Design the lid of a connector box on a robot's base, protected to IP54 against oily dust and splashes. The box's rim is 240 x 180 mm outside with 12 mm corners and a 6 mm wall, and has six M5 threads, in bosses on the wall's inside, at x = -110, 0 and 110, y = ±80 from its centre. A 1 mm rubber gasket lies between and is squeezed to 0.85. The lid carries a 400 V power socket at x = -55, whose frame is 44 x 140 mm, whose back is 34 x 104 mm and which has M4 screws at ±16 and ±65 from its own centre. A battery holder, 30 mm wide and 74 long over its lugs, is drawn out at x = 48 under a small door with M4 screws at ±17 and ±47. An M10 x 1 air union sits at (-98, -40) and a 16 mm silencer thread at (-96, 7). A hundred lids are made a year.

Everything here but the earth stud is a hole in a flat sheet, so the lid is one laser-cut blank of S235, painted, with no bends. Its outline follows the box's rim.

The thickness comes from the threads. Socket and door are screwed on from outside, where no nut can be held behind them once the box is closed. At 4 mm, an M4 has nearly six turns; at 2 mm it would have fewer than three. On the long sides, where the M5 screws are 110 mm apart, the same 4 mm keeps the sheet stiff enough for the gasket to stay squeezed.

On the short sides it wouldn't with screws at the corners alone, as those are 160 mm apart. Squeezed by 15%, the rubber on the 6 mm wall pushes with about 3 N/mm. That would bow a 45 mm strip of the lid by 5 x 3 x 160^4 / (384 x 210,000 x 240) = 0.5 mm, over three times the 0.15 mm of squeeze, and such a lid couldn't be trusted to seal to IP54. So each short side has one more 5.5 mm hole, at (110, 0) and at (-110, 35), where its boss clears the silencer's nut. Both lie inside the box's 6 mm wall, so the box's designer is asked for a boss under each, 16 mm wide and reaching 11 mm in from the wall, with an M5 thread 13 mm deep. The gasket's designer is asked for the same two bosses and holes. The longest gap is then 115 mm. By the same sum that would bow by 0.14 mm, but the strip runs on over the new screw, which brings it down to about 0.07 mm and leaves half the squeeze.

The socket's opening is 36 x 112 mm, which leaves the frame its bearing surface all round. The battery's opening is 32 x 78 mm: 1 mm of play on each side of the holder, and 2 mm at each end. The air union screws into its own M10 x 1 thread, and the silencer passes through a plain 16.5 mm hole.

The lid is painted and lies on rubber, so without a protective earth a loose wire of the 400 V socket could make it live. An M6 x 16 stud is therefore welded to its inside at (0, -50), and its thread and the metal round its foot are masked when the lid is painted. A 4 mm² green-yellow lead runs from there to an earth screw of its own in the box, whose designer is asked for an M6 thread for it.

The model, in CadQuery:

```python
"""Box lid."""

import cadquery as cq

BOX_WIDTH = 240
BOX_HIGH = 180
BOX_RADIUS = 12
LID_THICK = 4
LID_BOLTS = [(x, y) for x in (-110, 0, 110) for y in (-80, 80)] + [(110, 0), (-110, 35)]  # the last two hold the short sides down
LID_BOLT_CLEAR = 5.5
SOCKET_X, SOCKET_CUTOUT = -55, (36, 112)  # EN 175301-801 size 24
SOCKET_BOLTS = [(SOCKET_X + x, y) for x in (-16, 16) for y in (-65, 65)]
DOOR_X = 48
DOOR_CUTOUT = (32, 78)
DOOR_BOLTS = [(DOOR_X + x, y) for x in (-17, 17) for y in (-47, 47)]
CUTOUT_RADIUS = 2
TAP = 4  # a thread stands at its major diameter
AIR_TAP, AIR_TAP_AT = 10, (-98, -40)
SILENCER = 16
EXHAUST_HOLE_AT = (-96, 7)
EARTH_STUD, EARTH_STUD_AT = (6, 16), (0, -50)  # welded to the inside; its thread and the metal round its foot stay unpainted


def cutout(x, size):
    return (
        cq.Workplane("XY")
        .center(x, 0)
        .rect(*size)
        .extrude(LID_THICK)
        .edges("|Z")
        .fillet(CUTOUT_RADIUS)
    )


lid = (
    cq.Workplane("XY")
    .rect(BOX_WIDTH, BOX_HIGH)
    .extrude(LID_THICK)
    .edges("|Z")
    .fillet(BOX_RADIUS)
    .cut(cutout(SOCKET_X, SOCKET_CUTOUT))
    .cut(cutout(DOOR_X, DOOR_CUTOUT))
)

lid = (
    lid.faces(">Z")
    .workplane(origin=(0, 0, LID_THICK))
    .pushPoints(LID_BOLTS)
    .hole(LID_BOLT_CLEAR)
    .pushPoints(SOCKET_BOLTS + DOOR_BOLTS)
    .hole(TAP)
    .pushPoints([AIR_TAP_AT])
    .hole(AIR_TAP)
    .pushPoints([EXHAUST_HOLE_AT])
    .hole(SILENCER + 0.5)
)

stud = (
    cq.Workplane("XY")
    .center(*EARTH_STUD_AT)
    .circle(EARTH_STUD[0] / 2)
    .extrude(-EARTH_STUD[1])
)

result = lid.union(stud)
```
